- Four fixed trunnions in a planetary gear each carry a planet wheel. This part ties their free ends together and stops everything sliding off.
- Trunnions: 40 mm diameter, ends in one plane, centres on radius 58.75 mm at 0, 88.1, 180 and 268.1 degrees. Each has an M8 thread 15 mm deep.
- On each trunnion, level with its end, sits a loose bearing sleeve of 45 mm outside diameter. Round the sleeve, level with the same end, lies a loose thrust washer of 65 mm outside diameter.
- A sun gear of 48.5 mm diameter turns through the middle.
- Outside, ring gear teeth turn on a 187 mm diameter.
- A carrier disc turns 11.6 mm beyond the trunnions' ends.
- Planet side load reaches 45 kN a trunnion; the push along the axis is small.
- Runs in gear oil, and comes off when the seals are renewed.
- Quantity: 400 a year.

Only 11.6 mm separate the trunnions from a turning disc, so plate and screw heads must share that. A flat disc 8 mm thick with countersunk M8 screws leaves 3.6 mm free. The 90° sinks, 18 mm wide, go 4.5 mm deep, so 3.5 mm of straight hole remains under each head.

S355 is enough: the plate ties the ends and retains the sleeves and washers, but no gear runs on it directly. It is laser-cut, then drilled and countersunk in a jig, as the unequal angles must match the trunnions.

The outside is 156 mm, which leaves 15.5 mm to the ring's teeth and 10 mm of metal outside the sinks. The 60 mm bore clears the sun by almost 6 mm all round and lets oil through. The disc covers about two thirds of each washer and over four fifths of each sleeve's end, enough to keep both in place.

CAD program (FreeCAD, mm):

```python
"""Holder plate. Ties the trunnions' ends, and keeps sleeves and planets on them."""

import math
import FreeCAD as App
import Part
from FreeCAD import Vector

MODULE = 2.5
SLOW_SUN_Z = 17
SLOW_PLANET_Z = 30
RING = 77
SLOW_R = MODULE * (SLOW_SUN_Z + SLOW_PLANET_Z) / 2
SLOW_ANGLES = [360 * k / (SLOW_SUN_Z + RING) for k in (0, 23, 47, 70)]
HOLDER_D, HOLDER_BORE, HOLDER_T, HOLDER_SINK = 156, 60, 8, 18
SCREW_R = 4.5
SINK_DEPTH = HOLDER_SINK / 2 - SCREW_R  # 90 degree countersink


def polar(radius, degrees):
    return radius * math.cos(math.radians(degrees)), radius * math.sin(math.radians(degrees))


SLOW_PLACES = [polar(SLOW_R, a) for a in SLOW_ANGLES]

plate = Part.makeCylinder(HOLDER_D / 2, HOLDER_T)
plate = plate.cut(Part.makeCylinder(HOLDER_BORE / 2, HOLDER_T))
for x, y in SLOW_PLACES:
    hole = Part.makeCylinder(SCREW_R, HOLDER_T - SINK_DEPTH, Vector(x, y, 0))
    sink = Part.makeCone(SCREW_R, HOLDER_SINK / 2, SINK_DEPTH, Vector(x, y, HOLDER_T - SINK_DEPTH))
    plate = plate.cut(hole.fuse(sink))

result = plate
Part.show(result)
```
